Four of these hold a curved steel bumper rail under the front of an indoor robot, 4,000 a year. Taking as datum the underside of the 3 mm bumper tab that each one clamps to the chassis, two M4 screws rise through that face 18 mm apart, and the rail's M4 screw runs level, 19.5 mm below it and midway between them; an 8 mm spacer sleeve on that screw bears on the bracket 12.5 mm outboard of the clamping screws. When the robot drives into a wall the rail is pushed inward with 235 N, shared by the two nearest brackets, and nothing may hang more than 31 mm below the datum.

A foot and a hanging flange at a right angle do the job, so I cut it from 3 mm mild steel, bend it once and zinc plate it. The part is 30 mm wide, which leaves material outside both clamping holes. The foot is 19 mm deep and the flange reaches 27.5 mm below the clamped face, inside the 31 mm allowed.

Each bracket takes 118 N. The rail screw is 18 mm below the middle of the foot's thickness, so the bend sees 2.1 N m. On a section of 30 x 3² / 6 = 45 mm³ that is 47 MPa, against 235 MPa yield. All holes are 4.5 mm, for M4 with some play, which the curved rail needs to line up on four brackets. The flange's free corners are rounded to 6 mm and the foot's to 4 mm.

CAD program (FreeCAD, mm):

```python
"""Switch bracket. Clamps the bumper to the chassis, and holds the bumper's rail below it.
The datum, the clamped face, is the foot's top at z = 3; the flange hangs toward -z, and -y points outboard."""

import math
import FreeCAD as App
import Part
from FreeCAD import Vector

SIDES = (1, -1)  # left, right
CLEAR = {2.5: 2.9, 3: 3.4, 4: 4.5, 5: 5.5, 6: 6.6}  # clearance holes by thread


def both(points):
    """Points on the left, and their twins on the right."""
    return [(side * p[0], *p[1:]) for side in SIDES for p in points]


PLATE_Z = 70
BUMP_BRACKET_T = 3
BUMP_BRACKET_HOLES = both([(9, 12.5)])
BUMPER_T = 3
RAIL_Z = 47.5

t, half, axis = BUMP_BRACKET_T, 15, RAIL_Z - (PLATE_Z - BUMPER_T - BUMP_BRACKET_T)
depth = 19
bottom = axis - 8
outer = 2 * t  # the inside radius is one thickness


def point(y, z):
    return Vector(-half, y, z)


def bend(r):
    """The quarter arc from the foot to the flange."""
    y, z, d = outer, t - outer, r * math.sqrt(0.5)
    return Part.Arc(point(y, z + r), point(y - d, z + d), point(y - r, z)).toShape()


# Foot and flange, as one bent sheet
profile = Part.Wire([
    Part.makeLine(point(depth, t), point(outer, t)),
    bend(outer),
    Part.makeLine(point(0, t - outer), point(0, bottom)),
    Part.makeLine(point(0, bottom), point(t, bottom)),
    Part.makeLine(point(t, bottom), point(t, t - outer)),
    bend(outer - t),
    Part.makeLine(point(outer, 0), point(depth, 0)),
    Part.makeLine(point(depth, 0), point(depth, t)),
])
bracket = Part.Face(profile).extrude(Vector(2 * half, 0, 0))

# Corners of the foot, then of the flange
foot = [e for e in bracket.Edges if abs(e.CenterOfMass.y - depth) < 0.01 and e.BoundBox.ZLength > t / 2]
bracket = bracket.makeFillet(4, foot)
flange = [e for e in bracket.Edges if abs(e.CenterOfMass.z - bottom) < 0.01 and e.BoundBox.YLength > t / 2]
bracket = bracket.makeFillet(6, flange)

# Holes to the bumper, and to its rail
for x, y in BUMP_BRACKET_HOLES:
    bracket = bracket.cut(Part.makeCylinder(CLEAR[4] / 2, t + 2, Vector(x, y, -1)))
bracket = bracket.cut(Part.makeCylinder(CLEAR[4] / 2, t + 2, Vector(0, -1, axis), Vector(0, 1, 0)))

result = bracket
Part.show(result)
```
